Job: to hold a drive wheel's inner bearing away from the frame wall of a machinery skate, on a fixed axle.

- The axle is 29.96 mm in diameter and does not turn. It is pushed in last, through everything, with a nose tapered by 2 mm in radius.
- From the wall's face to the face of the bearing's inner ring there are 39 mm. That ring measures 30 inside and 46 outside, and stands still.
- A gear with a bore of 39 turns with the wheel round the space between them.
- Before the axle is in, this part lies loose in the gear's bore, and the nose must still find it.
- The wheel needs about 1 mm of end play.
- When the skate turns under load, the wheel pushes toward the wall with up to 17 kN.
- 800 a year.

The push of 17 kN goes through this part from ring to wall, so it is a plain steel sleeve, turned from S355 tube and zinc plated.

It is 38 long, which leaves the wheel its 1 mm of end play. The outside is 38 as well. That clears the turning gear by 0.5 all round, and the gear's bore in turn keeps the loose sleeve within 0.5 of the axis. The axle's nose tapers by 2, so it picks the sleeve up without help.

The bore of 30.4 slides over the axle with 0.44 of play. Once on the axle the sleeve can drop by 0.22 at most and still does not touch the gear.

The section is 408 mm², so 17 kN presses it with 42 MPa. Thinner would do for strength, but the outside is needed to centre it.

The part in build123d (millimetres):

```python
"""Inner spacer."""

from functools import cache
from build123d import *

WALL_T = 12
OUTER_X = 294
INNER_X = 144
WHEEL_W = 100
WHEEL_X = 192
CORE_WAIST = 55
BEARING_D = 62
BEARING_W = 25
BEARING_SINK = (3, 5)
SPACER_D, SPACER_BORE, END_PLAY = 38, 30.4, 1
PILOT_PLAY, SPACER_NOSE, SPACER_COLLAR = 1, 1, 4  # each spacer lies within half of this play of the wheel's axis until the axle is in
BEARING_X = (WHEEL_X + BEARING_SINK[0], WHEEL_X + WHEEL_W - BEARING_SINK[1] - BEARING_W)
SPACERS = {"inner": (INNER_X + WALL_T + END_PLAY, BEARING_X[0]), "middle": (BEARING_X[0] + BEARING_W, BEARING_X[1]), "outer": (BEARING_X[1] + BEARING_W, OUTER_X)}
COLLAR_D = {"middle": CORE_WAIST - PILOT_PLAY, "outer": BEARING_D - PILOT_PLAY}
SPACER_COLLARS = {"inner": (), "middle": (SPACER_NOSE, BEARING_X[1] - BEARING_X[0] - BEARING_W - SPACER_NOSE - SPACER_COLLAR), "outer": (SPACER_NOSE,)}


def turned(profile, mode=Mode.ADD):
    """A body of revolution about z from (radius, z) points."""
    with BuildSketch(Plane.XZ) as section:
        Polygon(*profile, align=None)
    revolve(section.sketch, Axis.Z, mode=mode)


def sleeve(outside, bore, z0, z1, edge=0.0, inner_edge=0.0):
    """The section of a ring, with its outer and inner edges chamfered."""
    a, b = bore / 2, outside / 2
    points = [(a + inner_edge, z0), (b - edge, z0), (b, z0 + edge), (b, z1 - edge), (b - edge, z1), (a + inner_edge, z1), (a, z1 - inner_edge), (a, z0 + inner_edge)]
    return list(dict.fromkeys(points))


@cache
def make_spacer(which):
    """The gear's bore carries the inner one; the others have collars that lie in the core."""
    start, end = SPACERS[which]
    with BuildPart() as spacer:
        turned(sleeve(SPACER_D, SPACER_BORE, 0, end - start))
        for z in SPACER_COLLARS[which]:
            turned(sleeve(COLLAR_D[which], SPACER_BORE, z, z + SPACER_COLLAR))
    return spacer.part


result = make_spacer('inner')
```
